Needed: the rear closure of a servo motor, 30,000 a year. It carries the rear bearing and the encoder. Datum: its joint face with the frame; z rearward, y up.

- Frame 80 mm square outside, with corner channels that begin 25.5 mm from the middle lines, through which a key reaches the motor's mounting screws; bore 73.9 mm. Four M4 screws at (35, 20.5) and quarter turns; heads 7 x 2.8 mm, covered by a flat gasket.
- Bearing 6201 (12 x 32 x 10), front face at z = -9. It must slide, with a wave spring in 2 mm behind it. Load 192 N radial, 89 N axial.
- The potted winding leaves a 39.2 mm bore round the bearing, from its floor at z = -9.6 to z = -5.7.
- A 12 mm encoder shaft turns on the axis from z = 3.5.
- Encoder support: M3 screws at (±28, -12), z = 13.
- Cover: M3 screws at (21, 35) and quarter turns; gasket bore 70.2 mm.
- Cable hood: M2 screws from above at x = ±8.6, z = 2.5, on a flat at y = 39.6.

Most of these interfaces lie on one thin plate, with the bearing reaching forward into the winding. A380 die casting gives plate, hub and posts in one piece; the seats and threads are then cut, and the outside is painted.

- The plate is 5 mm thick. Counterbores 2.9 mm deep sink the M4 heads below the gasket and leave 2.1 mm under them.
- The hub is 37.5 mm across at its nose and stays 0.6 mm clear of the potting. Its 32.02 mm seat lets the bearing slide.
- The seat's floor lies at z = 3, which gives the spring its 2 mm. A 2 mm web remains behind it, with a 15 mm hole for the encoder shaft.
- A 73.82 mm spigot centres the bracket in the frame.
- Two 7 mm posts, 8 mm high, carry the encoder. Standing below the middle, they let it fit one way only.
- A 70 mm lip locates gasket and cover.
- Six ribs cross the 2.3 mm pockets in the front face.

CAD program (CadQuery, mm):

```python
"""Rear bracket. z = 0 is its joint face with the frame; BRACKET_Z, REAR_BEARING_Z and HOOD_Z are depths behind the motor's front flange face."""

import math
import cadquery as cq

SIDE = 80
HALF = SIDE / 2
EDGE_R, CHANNEL_R = 2, 6
BRACKET_Z = 106
BRACKET_T = 5
LEAD_IN, PLAY, SPIGOT_PLAY = 0.4, 0.02, 0.08
STOCK, FACE_STOCK, DRAFT, CORE_DRAFT, ROOT_R = 0.3, 0.8, 1.2, 3, 0.8  # die castings
TAP_DRILL = {2: 1.6, 2.5: 2.05, 3: 2.5, 4: 3.3, 5: 4.2}
PITCH = {2: 0.4, 2.5: 0.45, 3: 0.5, 4: 0.7, 5: 0.8}
CLEARANCE = {2: 2.4, 2.5: 2.9, 3: 3.4, 4: 4.5}
DRILL_POINT = 140
SPIGOT_H = 2
RIB_W = 2.5
REAR_BEARING = (12, 32, 10, 18.4, 19)
REAR_BEARING_Z = 97
WAVE_ROOM = 2
TIE_LOBE, COVER_LOBE = (35, 20.5), (21, 35)
TIE_SINK = 2.9
TIE_SINK_D = 7.5
TIE_ARM, COVER_ARM = 27, 25.8
REAR_HUB_D, REAR_HUB_H, REAR_SPIGOT_ID, REAR_POCKET = 37.5, BRACKET_Z - REAR_BEARING_Z, 68, (42, 61, 2)
REAR_FLOOR, REAR_HOLE_D = REAR_BEARING[2] + WAVE_ROOM - REAR_HUB_H, 15
LIP_D, LIP_ID, LIP_H = 70, 65, 2
POST, POST_D, POST_H, POST_THREAD = (12, 28), 7, 8, 6.6  # two posts off the middle take the encoder one way only
STATOR_D = 74
SHRINK_FIT = 0.1
ENCODER_TURN = -90
HOOD_Z, HOOD_SCREW_X, HOOD_THREAD = BRACKET_Z + BRACKET_T / 2, 8.6, 5.2
HOOD_BASE = (22, 24.4)
HOOD_SEAT = 0.4
SEAT_PLAY = 0.4


def polar(radius, angle):
    return radius * math.cos(math.radians(angle)), radius * math.sin(math.radians(angle))


def turned(point, angle):
    c, s = polar(1, angle)
    return point[0] * c - point[1] * s, point[0] * s + point[1] * c


def lean(height, angle):
    return height * math.tan(math.radians(angle))


QUARTERS = (0, 90, 180, 270)
TIE_POINTS = [turned(TIE_LOBE, a) for a in QUARTERS]
COVER_POINTS = [turned(COVER_LOBE, a) for a in QUARTERS]
FLEXURE_POST_POINTS = [(POST[0], j * POST[1]) for j in (1, -1)]
POST_POINTS = [turned(point, ENCODER_TURN) for point in FLEXURE_POST_POINTS]


def level(z):
    return cq.Workplane("XY", origin=(0, 0, z))


def half_section(points):
    """A closed outline to revolve about z, from (radius, z) corners."""
    return cq.Workplane("XZ").polyline(points).close()


def drilled(size, depth, thread):
    """Half section of a blind tapped hole that runs from z = 0 to -depth, with the drill's point."""
    core = TAP_DRILL[size] / 2
    return half_section([(0, 1), (size / 2, 1), (size / 2, -thread), (core, -thread), (core, -depth), (0, -depth - lean(core, 90 - DRILL_POINT / 2))])


def drill_depth(size, thread):
    return thread + 2 * PITCH[size]


def tapped_hole(size, thread):
    return drilled(size, drill_depth(size, thread), thread).revolve().val()


def body_section(tie_arm, cover_arm):
    """The cross that the body's pieces share."""
    quarter = [(HALF, tie_arm), (cover_arm, tie_arm), (cover_arm, HALF)]
    corners = [cq.Vector(*turned(point, angle)) for angle in QUARTERS for point in quarter]
    return (
        cq.Sketch()
        .face(cq.Wire.makePolygon(corners, close=True))
        .vertices(cq.selectors.BoxSelector((-30, -30, -1), (30, 30, 1)))
        .fillet(CHANNEL_R)
        .reset()
        .vertices("<X or >X or <Y or >Y")
        .fillet(EDGE_R)
        .reset()
    )


def ribbed_pockets(inner_d, outer_d, rib_angles):
    sketch = cq.Sketch().circle(outer_d / 2).circle(inner_d / 2, mode="s")
    for angle in rib_angles:
        sketch = sketch.rect(2 * outer_d, RIB_W, angle=angle, mode="s")
    return sketch.vertices().fillet(2).reset()


def top_plane(height, z):
    """A workplane that looks up, with its origin above the axis."""
    return cq.Workplane(cq.Plane(origin=(0, height, z), xDir=(1, 0, 0), normal=(0, 1, 0)))


def rear_casting():
    """The rear bracket as cast, with its bearing seat still solid; z = 0 is the finished face toward the frame."""
    back, nose = BRACKET_T + FACE_STOCK, -REAR_HUB_H - STOCK
    spigot, lip = STATOR_D / 2 + STOCK, LIP_D / 2 + STOCK
    part = (
        cq.Workplane(cq.Plane(origin=(0, 0, back), xDir=(0, 1, 0), normal=(0, 0, -1)))
        .placeSketch(body_section(COVER_ARM, TIE_ARM))
        .extrude(back + STOCK, taper=DRAFT)
    )
    # Spigot, bearing hub and the lip that centres the cover
    part = part.union(half_section([(REAR_SPIGOT_ID / 2, 0), (REAR_SPIGOT_ID / 2 + 0.2, -SPIGOT_H), (spigot, -SPIGOT_H), (spigot + 0.1, 0)]).revolve())
    part = part.union(half_section([(0, nose), (REAR_HUB_D / 2, nose), (REAR_HUB_D / 2 + lean(REAR_HUB_H, 2), 0), (0, 0)]).revolve())
    part = part.union(half_section([(LIP_ID / 2, back), (lip + 0.1, back), (lip, BRACKET_T + LIP_H), (LIP_ID / 2 + 0.1, BRACKET_T + LIP_H)]).revolve())
    part = part.cut(half_section([(0, BRACKET_T), (LIP_ID / 2 - 0.1, BRACKET_T), (LIP_ID / 2, back), (0, back)]).revolve())
    part = part.cut(
        level(-STOCK)
        .placeSketch(ribbed_pockets(*REAR_POCKET[:2], range(0, 180, 60)))
        .extrude(REAR_POCKET[2] + STOCK, taper=2 * CORE_DRAFT)
    )
    # Posts for the encoder
    post = cq.Solid.makeCone(POST_D / 2 + lean(POST_H, 2), POST_D / 2, POST_H + STOCK)
    part = part.union(level(BRACKET_T).pushPoints(POST_POINTS).eachpoint(lambda loc: post.moved(loc), True))
    part = part.edges("%CIRCLE").filter(
        lambda e: abs(e.Center().z + STOCK) < 0.001
        and min(abs(e.radius() - REAR_HUB_D / 2), abs(e.radius() - REAR_SPIGOT_ID / 2)) < 0.5
    ).fillet(ROOT_R)
    return part.edges().filter(lambda e: abs(e.Center().z - REAR_POCKET[2]) < 0.01).fillet(ROOT_R)


spigot, lip, seat, hole = (STATOR_D - SHRINK_FIT - SPIGOT_PLAY) / 2, LIP_D / 2, (REAR_BEARING[1] + PLAY) / 2, REAR_HOLE_D / 2
top = BRACKET_T + POST_H
part = rear_casting().intersect(
    half_section([(0, -REAR_HUB_H), (spigot - LEAD_IN, -REAR_HUB_H), (spigot - LEAD_IN, -SPIGOT_H), (spigot, LEAD_IN - SPIGOT_H), (spigot, 0),
                  (SIDE, 0), (SIDE, BRACKET_T), (lip, BRACKET_T),
                  (lip, BRACKET_T + LIP_H - LEAD_IN), (lip - LEAD_IN, BRACKET_T + LIP_H), (lip - LEAD_IN, top), (0, top)]).revolve()
)
part = part.cut(
    half_section([(0, -REAR_HUB_H), (seat + LEAD_IN, -REAR_HUB_H), (seat, LEAD_IN - REAR_HUB_H), (seat, REAR_FLOOR), (hole, REAR_FLOOR),
                  (hole, BRACKET_T), (0, BRACKET_T)]).revolve()
)
part = (
    part.copyWorkplane(level(BRACKET_T))
    .pushPoints(TIE_POINTS)
    .cboreHole(CLEARANCE[4], TIE_SINK_D, TIE_SINK)
    .pushPoints(COVER_POINTS)
    .hole(3)
)
post_hole = tapped_hole(3, POST_THREAD)
part = part.cut(level(top).pushPoints(POST_POINTS).eachpoint(lambda loc: post_hole.moved(loc), True))

# The flat under the hood and its two screws
hood_top = HALF - HOOD_SEAT
part = part.cut(top_plane(hood_top, 0).rect(HOOD_BASE[0] + 2 * SEAT_PLAY, SIDE).extrude(1))
hood_hole = tapped_hole(2, HOOD_THREAD)
part = part.cut(
    top_plane(hood_top, HOOD_Z - BRACKET_Z)
    .pushPoints([(-HOOD_SCREW_X, 0), (HOOD_SCREW_X, 0)])
    .eachpoint(lambda loc: hood_hole.moved(loc), True)
)

result = part
```
